Microplates ride in this part on a centrifuge's swinging carrier. It must locate them and pass their weight on. Take the middle of the plates' standing face as datum, with y along the plate's long side.

- Plates: SBS footprint, 127.76 x 85.48 mm, standing flat on their skirts; up to three in a stack, loaded from above by hand. The load may measure 129 x 86.5 mm above the base. The third plate's flange lies below 31 mm and should be held endways.
- Support below: a flat bed of 125 x 84 mm at z -2, with M3 threads at y ±45.
- Support at the ends: two ears, 38 mm wide, with inner faces at y ±66.75, rising to z 46. The corner between bed and ear has a 4.1 mm radius.
- A 101 x 67 mm rubber pad covers the middle; nothing may stick up under it.
- 8.3 kN presses on the floor at speed.
- Low mass; steam and ethanol.
- 600 a year.

The bed and ears carry the load, so this part only has to locate plates and spread their push. It is bent from 2 mm 5052-H32, which bends well at a radius of 2 mm, after laser cutting.

Inside it measures 129.2 x 87 mm. The bends would lift a plate's skirt, so a nest of 128.45 x 86.25 mm is milled into their feet. The plate then lies flat with 0.7 to 0.8 mm of play. The top edges have 1 mm lead-ins.

The end walls rise 31 mm above the floor, to reach the third plate. They taper to the ears' 38 mm, so their tops are backed, and lean out by 0.15 mm to meet them. The model shows them fitted and just touching, yet half a degree of error in a bend moves a top by 0.3 mm, and could leave it clear of its ear. So after bending, each wall is set to a gauge, with its free top 0.1 to 0.3 mm further out than the model shows. The tray is then pushed down between the ears, and each wall presses on its own. The side lips are only 9 mm high and 102 mm long; they guide the bottom plate alone.

The corners are open, with 2.5 mm radii as bend reliefs. Two countersunk holes keep the screw heads flush under the pad.

The model, in CadQuery:

```python
"""Tray. z = 0 is the underside of its floor; the plates stand at z = 2."""

import cadquery as cq

EDGE = 1
SHEET_T, BEND_R = 2, 2
SPACE_L, SPACE_W = 129.2, 87
NEST_L, NEST_W, NEST_R = 128.45, 86.25, 0.5  # SBS nest (ANSI/SLAS 1), cut into the bends so that the plate's base lies flat
WALL_W, WALL_H, WALL_SHOULDER = 86, 33, 18  # the walls reach past the flange of a third plate
LIP_L, LIP_H = 102, 11
NECK_W, NECK_R = 77, 2.5  # bend reliefs at the lips' ends
TRAY_L, TRAY_W = SPACE_L + 2 * SHEET_T, SPACE_W + 2 * SHEET_T
SCREW_PITCH, TRAY_HOLE = 90, 4  # under the pad
TRAY_SCREWS = [(0, -SCREW_PITCH / 2), (0, SCREW_PITCH / 2)]
STIRRUP_W = 38
STIRRUP_L = 151.5
EAR_T = 9
WALL_LEAN = (STIRRUP_L - TRAY_L) / 2 - EAR_T  # each wall's top slants out to its ear
WALL_PRESS = (0.1, 0.3)  # not modelled: free, each top is set so much further out, and presses on the ear once fitted
M3_SINK = 6.8


def channel(plane, along, length, inside, nest, height, lean=0):
    """The floor and two bent-up sides, with the nest at their feet and a lead-in at their tops."""
    inner, outer = inside / 2, inside / 2 + SHEET_T
    half = [(outer, 0), (outer + lean, height), (inner + lean + EDGE, height), (inner + lean, height - EDGE),
            (inner, SHEET_T)]
    start = cq.Workplane(plane).workplane(offset=-length / 2)
    body = (
        start.polyline(half + [(-x, y) for x, y in reversed(half)]).close().extrude(length)
        .edges(along).edges("<Z").fillet(BEND_R + SHEET_T)
        .edges(along).edges(">>Z[1]").fillet(BEND_R)
    )
    pocket = (
        start.center(0, SHEET_T + height / 2).rect(nest, height).extrude(length)
        .edges(along).fillet(NEST_R)
    )
    return body.cut(pocket)


def tray_reliefs():
    """The four open corners, from the lips' ends to the end walls' bends."""
    root = SPACE_L / 2 - BEND_R
    return (
        cq.Workplane("XY")
        .polyline([(NECK_W / 2, LIP_L / 2), (TRAY_W, LIP_L / 2), (TRAY_W, root), (WALL_W / 2, root)]).close()
        .extrude(LIP_H)
        .edges("|Z").edges("<X").fillet(NECK_R)
        .mirror("YZ", union=True)
        .mirror("XZ", union=True)
    )


walls = channel("YZ", "|X", WALL_W, SPACE_L, NEST_L, WALL_H, WALL_LEAN)
lips = channel("XZ", "|Y", LIP_L + 2 * NECK_R, SPACE_W, NEST_W, LIP_H)

# the end walls taper to the ears
taper = (
    cq.Workplane("XZ").workplane(offset=-TRAY_L)
    .polyline([(-WALL_W / 2, 0), (WALL_W / 2, 0), (WALL_W / 2, WALL_SHOULDER), (STIRRUP_W / 2, WALL_H),
               (-STIRRUP_W / 2, WALL_H), (-WALL_W / 2, WALL_SHOULDER)]).close()
    .extrude(2 * TRAY_L)
)

tray = walls.intersect(taper).union(lips).cut(tray_reliefs())

result = (
    tray.copyWorkplane(cq.Workplane("XY", origin=(0, 0, SHEET_T)))
    .pushPoints(TRAY_SCREWS)
    .cskHole(TRAY_HOLE, M3_SINK, 90)
)
```
